The rod end joins an actuator's hollow rod to the customer's load and is also where the actuator is greased. Datum: the rod's front end; z runs back into the rod.

- Customer: male M20 × 1.5, at least 35 mm of thread.
- Rod: female M30 × 1.5, 20 mm deep, then a 28 mm bore.
- Inside the rod, a grease tube of 25 mm outside and 23 mm bore starts at z = 26.5. Grease must enter the gap around it and stay out of its bore.
- An M6 grease nipple, reached from the side.
- With the nipple removed, a wiper carrier with a hexagonal opening of 38.6 mm across flats must slide off over this part.
- Load 14,679 N in push and pull. A standard spanner must hold it.
- It stands in the open, in wet surroundings.
- 600 a year.

Two threads, a collar and a sealed grease path share one axis, so the part is turned from 42CrMo4 bar and zinc plated against rust.

The weakest section is the M20 thread's relief, 17.7 mm in diameter: 14,679 / 246 mm² = 60 MPa. The stud is 44.5 mm long, with 41.5 mm of thread. The collar is 37 mm across, so it passes the 38.6 mm opening, and has two flats for a 34 mm spanner. At 12 mm long it has room for the nipple's 10 mm spot face.

Grease enters at the nipple and follows a 5 mm drilling along the axis. It leaves by a 3 mm hole at z = 22, ahead of the grease tube. The axial hole is drilled from the rear, where an M6 thread takes a plug, and stops before the stud's relief. Behind the outlet, a 22.85 mm spigot with an O-ring groove fits the grease tube's bore and closes it. The M30 thread and the plug go in with thread locker, which keeps grease from creeping out along them and stops them working loose.

The part in CadQuery (millimetres):

```python
"""Rod end."""

import math
import cadquery as cq

LEAD_IN = 0.5
RELIEF_W = 3
RELIEF_UNDER = 2.3
GLAND_W = 2.8
GLAND_DEEP = 1.5
GREASE_TUBE_D = 25
GREASE_TUBE_BORE = 23
GREASE_HOLE_D = 3
STUD_D, STUD_L = 20, 44.5  # M20 x 1.5
COLLAR_D = 37
COLLAR_L = 12
COLLAR_AF = 34
END_THREAD_D, END_THREAD_L, END_NECK_L, END_SPIGOT_L, END_SPIGOT_PLAY = 30, 18, 8, 10, 0.15
END_L = END_THREAD_L + END_NECK_L + END_SPIGOT_L
END_GLAND_Z = END_L - END_SPIGOT_L / 2 - GLAND_W / 2
NIPPLE_SEAT = 17.5
NIPPLE_SEAT_D = 10
M6_TAP, GREASE_WAY_D, GREASE_WAY_L = 8, 5, 45


def turned(*corners):
    """A turned piece, from the corners of its half section: (diameter, z)."""
    return (
        cq.Workplane("XZ")
        .polyline([(d / 2, z) for d, z in corners])
        .close()
        .revolve(360, (0, 0), (0, 1))
    )


def drill_point(d):
    return d / 2 / math.tan(math.radians(59))


def tapped_way(depth):
    """What the M6 thread and the grease drill take out below z = 0."""
    return turned(
        (0, 0),
        (6, 0),
        (6, -M6_TAP),
        (GREASE_WAY_D, -M6_TAP),
        (GREASE_WAY_D, -depth),
        (0, -depth - drill_point(GREASE_WAY_D)),
    )


END_SPIGOT_D = GREASE_TUBE_BORE - END_SPIGOT_PLAY
END_GLAND_D = GREASE_TUBE_BORE - 2 * GLAND_DEEP
END_OUTLET_Z = END_THREAD_L + END_NECK_L / 2
THREAD_LEAD_IN = 1.2

tip, stud_neck, neck, spigot = -COLLAR_L - STUD_L, STUD_D - RELIEF_UNDER, END_THREAD_D - RELIEF_UNDER, END_THREAD_L + END_NECK_L
end = turned(
    (0, tip),
    (STUD_D - 2 * THREAD_LEAD_IN, tip),
    (STUD_D, tip + THREAD_LEAD_IN),
    (STUD_D, -COLLAR_L - RELIEF_W),
    (stud_neck, -COLLAR_L - RELIEF_W),
    (stud_neck, -COLLAR_L),
    (COLLAR_D - 2 * LEAD_IN, -COLLAR_L),
    (COLLAR_D, -COLLAR_L + LEAD_IN),
    (COLLAR_D, 0),
    (neck, 0),
    (neck, RELIEF_W),
    (END_THREAD_D, RELIEF_W),
    (END_THREAD_D, END_THREAD_L - THREAD_LEAD_IN),
    (END_THREAD_D - 2 * THREAD_LEAD_IN, END_THREAD_L),
    (GREASE_TUBE_D, END_THREAD_L),
    (GREASE_TUBE_D, spigot),
    (END_SPIGOT_D, spigot),
    (END_SPIGOT_D, END_L - 1),
    (END_SPIGOT_D - 2, END_L),
    (0, END_L),
)
gland = (
    cq.Workplane("XY", origin=(0, 0, END_GLAND_Z))
    .circle(GREASE_TUBE_D / 2)
    .circle(END_GLAND_D / 2)
    .extrude(GLAND_W)
)
end = end.cut(gland)
end = end.intersect(cq.Workplane("XY").box(COLLAR_AF, 2 * COLLAR_D, -2 * tip))  # spanner flats

# the grease way: in at the nipple, along the axis to a plug, and out at the neck
nipple_seat = (
    cq.Workplane("ZX", origin=(0, NIPPLE_SEAT, -COLLAR_L / 2))
    .circle(NIPPLE_SEAT_D / 2)
    .extrude(COLLAR_D)
)
nipple_way = (
    tapped_way(NIPPLE_SEAT - 1)
    .rotate((0, 0, 0), (1, 0, 0), -90)
    .translate((0, NIPPLE_SEAT, -COLLAR_L / 2))
)
axial_way = tapped_way(GREASE_WAY_L).translate((0, 0, END_L))
outlet = (
    cq.Workplane("ZX", origin=(0, 0, END_OUTLET_Z))
    .circle(GREASE_HOLE_D / 2)
    .extrude(GREASE_TUBE_D)
)

result = end.cut(nipple_seat).cut(nipple_way).cut(axial_way).cut(outlet)
```
